Each axle of a radio-controlled truck has a differential in an oil-filled plastic case, open on one side. This part closes the case and drives it. Sizes are from the differential's middle, z along its axis.

- It meshes at right angles with a 12-tooth, module 1 bevel pinion whose axis crosses at z = 0, and turns 40:12 slower. The pinion has straight stub teeth with a pressure angle of 25°, 0.8 mm high above the pitch cone at their outer end.
- It carries 3.6 N m.
- The case is 28 mm across and its rim is at z = 6.7. A gasket, 0.5 mm thick when squeezed, lies on it. The case has four holes for M2 screws on a radius of 11.7 mm.
- A 5 mm output shaft passes through, sealed by a 5 x 1.5 mm O-ring. Inside the case, a shim 10 mm across lies on this part's inner face and keeps the O-ring in.
- A 12 x 18 x 4 mm bearing sits from z = 10.5 to 14.5.
- The housing is 43 mm across inside, with its wall at z = 10.7.
- 10,000 a year.

Gear and lid are one piece. The torque then goes straight into the case through the four screws, at 3.6 / 0.0117 / 4 = 77 N each, and no separate lid is needed.

The pinion fixes 40 teeth of module 1. They are 5 mm long and meet about 200 N at their mean radius of 17.6 mm, so the material is hardened alloy steel. Metal injection moulding forms teeth, lid and hub together, because the straight teeth draw along the axis. Only the 12 mm bearing seat is ground after hardening.

The lid's inner face is at z = 7.2, which leaves the gasket its 0.5 mm. The teeth reach down outside the 28 mm case. The outer face is at z = 10, only 0.7 mm from the housing, so the screw heads are countersunk. A 7.5 mm pocket, 1.7 mm deep, squeezes the O-ring round the shaft, which runs in a 5.2 mm bore.

The part in FreeCAD (millimetres):

```python
"""Ring gear. It is also the lid of its differential."""

from math import acos, atan2, cos, hypot, pi, radians, sin, tan

import FreeCAD as App
import Part
from FreeCAD import Vector

BEVEL_TEETH = 12
RING_TEETH = 40
BACKLASH = 0.1
DIFF_IN = 7.2
DIFF_OUT = 10
DIFF_SEAT = 10.5
DIFF_END = 14.5
DIFF_BOLT_R = 11.7
SIDES = (-1, 1)
Z = Vector(0, 0, 1)


def polar(r, angle):
    return r * cos(radians(angle)), r * sin(radians(angle))


def tooth_gap(plane, r, angle, low, high, play):
    """The gap between two involute teeth on a pitch radius r, lying along x."""
    involute = lambda a: tan(a) - a
    base = r * cos(radians(angle))
    half = lambda q: (pi / 2 + play) / (2 * r) + involute(acos(base / q)) - involute(radians(angle))
    point = lambda q, a: plane.multVec(Vector(q * cos(a), q * sin(a), 0))
    left, right = ([point(q, s * half(q)) for q in (r - low, r + (high - low) / 2, r + high)] for s in SIDES)
    return Part.Wire([
        Part.Arc(*left).toShape(),
        Part.Arc(left[2], point(r + high, 0), right[2]).toShape(),
        Part.Arc(right[2], right[1], right[0]).toShape(),
        Part.LineSegment(right[0], left[0]).toShape(),
    ])


def bevel_teeth(teeth, mate):
    """Straight stub teeth whose cone has its apex at the origin."""
    cone = atan2(teeth, mate)
    r = teeth / 2 / cos(cone)
    along, up = Vector(sin(cone), 0, cos(cone)), Vector(cos(cone), 0, -sin(cone))
    plane = App.Placement(along * (hypot(teeth, mate) / 2) - up * r, App.Rotation(up, Vector(0, 1, 0), along))
    heel = tooth_gap(plane, r, 25, 1, 1, BACKLASH)
    sections = [heel.transformGeometry(App.Matrix(k, 0, 0, 0, 0, k, 0, 0, 0, 0, k, 0, 0, 0, 0, 1)) for k in (0.55, 1.35)]
    gap = Part.makeLoft(sections, True, True)
    return [gap.rotated(Vector(0, 0, 0), Z, 360 * k / teeth) for k in range(teeth)]


def tip_cone(teeth, mate, toe):
    """Toe and heel of a bevel blank's tip cone."""
    cone = atan2(teeth, mate)
    heel = (teeth / 2 + 0.8 * cos(cone), mate / 2 - 0.8 * sin(cone))
    return [(heel[0] * toe, heel[1] * toe), heel]


DIFF_BOLTS = [polar(DIFF_BOLT_R, 45 + 90 * k) for k in range(4)]
DIFF_SCREW = 2
DIFF_HUB = [(6.75, DIFF_OUT), (6.75, DIFF_SEAT), (6, DIFF_SEAT), (6, DIFF_END - 0.3), (5.7, DIFF_END), (2.6, DIFF_END),
            (2.6, DIFF_IN + 1.7), (3.75, DIFF_IN + 1.7), (3.75, DIFF_IN)]  # bearing seat, outdrive bore and O-ring pocket

profile = [(14.8, DIFF_IN), *tip_cone(RING_TEETH, BEVEL_TEETH, 0.76), (20.4, DIFF_OUT), *DIFF_HUB]
outline = Part.makePolygon([Vector(x, 0, z) for x, z in profile + profile[:1]])
part = Part.Face(outline).revolve(Vector(0, 0, 0), Z, 360).cut(bevel_teeth(RING_TEETH, BEVEL_TEETH))

# Seat and clearance hole of an ISO 10642 head
head_r = 2.24 * DIFF_SCREW / 2
screws = []
for x, y in DIFF_BOLTS:
    top = Vector(x, y, DIFF_OUT)
    hole = Part.makeCylinder((DIFF_SCREW + 0.2) / 2, DIFF_OUT, top, -Z)
    screws.append(hole.fuse(Part.makeCone(head_r, 0, head_r, top, -Z)))

result = part.cut(screws)
Part.show(result)
```
